When a chromatography column is bolted to its welded upright, a gap of about 6 mm, different on every stand, remains between the upper support plate and the flange above it, and it has to be filled at both M8 bolts so that tightening them doesn't strain the glass column's frame. The bolts stand 107.3 mm from the column's axis and pass through 9 mm holes in the plate, whose inner edge is an arc of 97 mm radius, and the flange's flat underside ends at a radius of 117 mm. Buffer and ethanol run over the joint, and 100 columns a year need two each.

The gap depends on how the upright moved in welding, so a fixed thickness would either leave a space or force the parts apart. I make a plain ring, part it off 1 mm thicker than the gap measured on each stand, and face it down to that gap. The 6 mm in the model is the nominal finished thickness: a ring parted off at 6 mm would be too thin wherever the gap is wider. The bolts then clamp solid metal and don't pull the flange out of line.

It is drilled and parted on the lathe from 316L bar, the same steel as plate and flange, so salt liquid in the joint doesn't set up corrosion between different metals.

The 8.4 mm bore slips over an M8 bolt. The outside is 16 mm, which gives a ring of contact 3.5 mm wide round the plate's 9 mm hole. It also stays on flat metal everywhere: 2.3 mm inside the plate's curved edge and 1.7 mm inside the edge of the flange's flat.

The model, in build123d:

```python
"""Spacer. Faced to the gap that the welded carrier leaves under the upper flange."""

from build123d import *

SPACER_D = 16
SPACER_T = 6
CUT = Mode.SUBTRACT


class Round(BasePartObject):
    """A cylinder or ring of diameter d on the z axis, from z0 up to z1."""

    def __init__(self, d, z0, z1, bore=0, mode=Mode.ADD):
        with BuildPart() as p:
            with BuildSketch(Plane.XY.offset(z0)):
                Circle(d / 2)
                if bore:
                    Circle(bore / 2, mode=CUT)
            extrude(amount=z1 - z0)
        super().__init__(p.part, mode=mode)


with BuildPart() as p:
    Round(SPACER_D, 0, SPACER_T, 8.4)

result = p.part
```
